- Two refrigerator doors meet with 14 mm between their upright gaskets. A folding post behind closes most of this gap, but stops 6 mm above the room's floor and 15 mm below its ceiling. Close those two ends against warm air.
- Each door must open alone, thousands of times, without catching.
- Datum: the middle of the gap, in the plane of the cabinet's face. The gaskets' inner sides are 7 mm to the left and right, of soft thermoplastic elastomer, and can be welded.
- The room's mouth is rounded: the cabinet's flat face begins 6 mm below the floor and 8 mm above the ceiling. The gaskets run on over it, to 21 mm below the floor and 29 mm above the ceiling. The post's ends lie 0.5 mm behind the plane of the face.
- Four per refrigerator, 240,000 a year.

A stiff bridge on one door would strike the other, so each gasket carries half of the closure and the halves meet in the middle. Both must be soft: I use the gaskets' own kind of elastomer, TPE, which also welds to them.

Each flap is a plain strip 7.4 mm wide. Of that, 0.3 mm goes into the weld and 0.1 mm passes the middle, so the edges touch lightly. At 1.2 mm thick it bends aside when one door moves.

The top gap is the longer: 15 mm to the ceiling and 8 mm more to the flat face, 23 mm in all. A 25 mm strip would leave only 2 mm of lap for both ends together, too little for the scatter of cutting, welding and setting the doors. So I cut it to 30 mm: it laps the post by 2 mm and the face by 5 mm. At the bottom, where the opening is 12 mm, the same strip laps the post by 3 mm and the face by 15 mm, and ends with the gasket. One length thus serves all four places. With a constant section, it is extruded and cut, and needs no mould.

The part in OpenSCAD (millimetres):

```openscad
// Gasket flap. The flaps of the two doors meet, and close the gap past each end of the folding post.
//
// Drawn upright about its own middle, which lies 3.6 mm to the left or right of the datum and 0.6 mm in front of the cabinet's face.

$fn = 96;

flap = [7.4, 1.2, 30];

cube(flap, center = true);
```
